Two depth cameras look out of a delivery robot, one forward and one back, and each needs a holder under a 3 mm sheet floor. Taking the floor's underside as z = 0 and the camera's flat back as x = 0, the camera's axis lies at z = −52, with two M3 threads in its back 45 mm apart at that height and a USB-C plug, 12.4 × 6.5 mm, leaving the back between them; the floor has two 3.4 mm holes at x = −16, 40 mm apart, whose screws go in from above. The camera weighs 72 g and must keep its aim through 3 g jolts, indoors, on 200 holders a year.

The load is small, 0.072 kg × 3 g = 2 N, so the joints set the shape. One bend makes an angle: a foot under the floor and a leg down the camera's back.

The floor's screws come from above, and a loose nut below would have to be held. The foot is therefore tapped, and 3 mm of 5052 gives M3 six turns of thread. The same sheet makes the leg, which is far stiffer than 2 N needs.

The leg is 61 wide and 62 long, with 3.4 mm holes for the camera. A 26 mm wide window between them runs out through the lower edge, so the plug and its lead can come in from below. About 17 mm of metal stays on each side for the screws.

Laser, one bend, two taps and black anodising need no tool. The same piece serves front and rear.

The part in CadQuery (millimetres):

```python
"""Camera bracket. Hangs under the cargo floor; x = 0 is the camera's back, z = 0 the floor's underside."""

import cadquery as cq

HALF = 250  # from the robot's centre to each face of its cabinet
SKIRT_Z = 30  # ground clearance
SKIN_T = 2
INSIDE = HALF - SKIN_T
CLEAR = {2: 2.2, 2.5: 2.7, 3: 3.4, 4: 4.5, 5: 5.5, 6: 6.6, 8: 9, 12: 13}  # clearance holes
PAN_T = 4
PAN_TOP = SKIRT_Z + PAN_T
PILLAR_L = 160
PLATE_T = 3
CHASSIS_Z = PAN_TOP + PILLAR_L
CHASSIS_TOP = CHASSIS_Z + PLATE_T
FLOOR_Z = CHASSIS_TOP + PILLAR_L
CAMERA, CAMERA_PITCH, CAMERA_Z = (25, 90, 25), 45, 305
CAMERA_BACK = INSIDE - 0.5 - CAMERA[0]
CAMERA_FOOT = (CAMERA_BACK - 16, 40)  # the bracket's screws: from the robot's centre, apart


drop = FLOOR_Z - CAMERA_Z

# Bent sheet, inside radius PLATE_T
part = (
    cq.Workplane("XZ")
    .moveTo(0, -drop - 10)
    .lineTo(0, -2 * PLATE_T)
    .tangentArcPoint((-2 * PLATE_T, 0), relative=False)
    .lineTo(-24, 0)
    .lineTo(-24, -PLATE_T)
    .lineTo(-2 * PLATE_T, -PLATE_T)
    .tangentArcPoint((-PLATE_T, -2 * PLATE_T), relative=False)
    .lineTo(-PLATE_T, -drop - 10)
    .close()
    .extrude(CAMERA_PITCH / 2 + 8, both=True)
)
part = (
    part.faces(">Z")
    .workplane(origin=(0, 0, 0))
    .pushPoints([(CAMERA_FOOT[0] - CAMERA_BACK, side * CAMERA_FOOT[1] / 2) for side in (-1, 1)])
    .hole(3)
)

openings = (
    cq.Sketch()
    .rect(26, 24)  # open below, for the camera's plug
    .vertices()
    .fillet(4)
    .reset()
    .rarray(CAMERA_PITCH, 1, 2, 1)
    .circle(CLEAR[3] / 2)
)
part = part.cut(cq.Workplane("YZ", origin=(0, 0, -drop)).placeSketch(openings).extrude(-PLATE_T))

result = part
```
